The tyre gives a floor robot its grip on tiles and wood, including damp ones, and on the edges of door sills.
- It sits on an ABS rim, 16 mm wide, of 29.5 mm radius at the middle and falling by 1 degree toward each face.
- Outside diameter 65 mm, fixed by the axle's height. Width no more than 16 mm.
- It bears 6.6 N and should pass on up to 5 N of thrust in either direction.
- It must not creep round or off the rim, and must not mark floors.
- 120,000 a year.

Creep on the rim is avoided by moulding TPE directly round the hub, so the joint is a bond and not a stretch fit. This takes a TPE grade made to bond to ABS: one made for PP hardly sticks to it, and the smooth rim has nothing else to hold the tyre. A thrust of 5 N under 6.6 N asks for a friction of 0.76. Soft rubber can give that on a dry floor; damp tiles need a test.

Of the 3 mm depth, 1.8 mm is a closed band and 1.2 mm is tread. Twenty bars run across the full width, about 2 mm wide, and catch the edge of a sill. Between them stand three rows of blocks, each 4 mm wide, with grooves that let water and grit escape. The pattern is the same in both directions.

Such a tread cannot leave a two-part mould, so four slides draw outward. Each flank runs parallel to the draw of its own quarter; the slides part through the middle of a block, whose two flanks thus follow different slides.

CAD program (FreeCAD, mm):

```python
"""Tyre."""

from math import cos, radians, sin, tan
import FreeCAD as App
import Part
from FreeCAD import Vector

DRAFT = 1
SIDES = (-1, 1)  # the rim's two faces, or the two flanks of a bar or block
WHEEL_D, WHEEL_W, HUB_R, TREAD, BLOCKS = 65, 16, 29.5, 1.2, 20


def polar(r, angle):
    return Vector(r * cos(radians(angle)), r * sin(radians(angle)), 0)


def lean(height, draft=DRAFT):
    return height * tan(radians(draft))


def rim():
    height = WHEEL_W / 2
    return [Part.makeCone(HUB_R, HUB_R - lean(height), height, Vector(0, 0, 0), Vector(0, 0, end)) for end in SIDES]


def make_tyre():
    r, pitch = WHEEL_D / 2, 360 / BLOCKS

    def sectors(share, middle, z0, z1):
        """Each flank runs the way that its quarter of the mould draws."""
        solids = []
        for k in range(BLOCKS):
            flanks = [(polar(r, a), polar(2.6, 90 * round(a / 90))) for a in ((k + middle + side * share / 2) * pitch for side in SIDES)]
            (a, pull_a), (b, pull_b) = flanks
            tread = Part.Arc(a, polar(r, (k + middle) * pitch), b).toShape()
            sides = Part.makePolygon([b, b - pull_b, a - pull_a, a])
            plan = Part.Face(Part.Wire([tread] + sides.Edges))
            plan.translate(Vector(0, 0, z0))
            solids.append(plan.extrude(Vector(0, 0, z1 - z0)))
        return solids

    tyre = Part.makeCylinder(WHEEL_D / 2 - TREAD, WHEEL_W, Vector(0, 0, -WHEEL_W / 2))
    blocks = sectors(0.2, 0, -WHEEL_W / 2, WHEEL_W / 2)  # cross bars, and three rows of blocks between them
    for row in (-1, 0, 1):
        blocks += sectors(0.56, 0.5, row * 5.6 - 2, row * 5.6 + 2)
    tyre = tyre.multiFuse(blocks).removeSplitter()
    for hollow in rim():
        tyre = tyre.cut(hollow)
    return tyre.removeSplitter()


result = make_tyre()
Part.show(result)
```
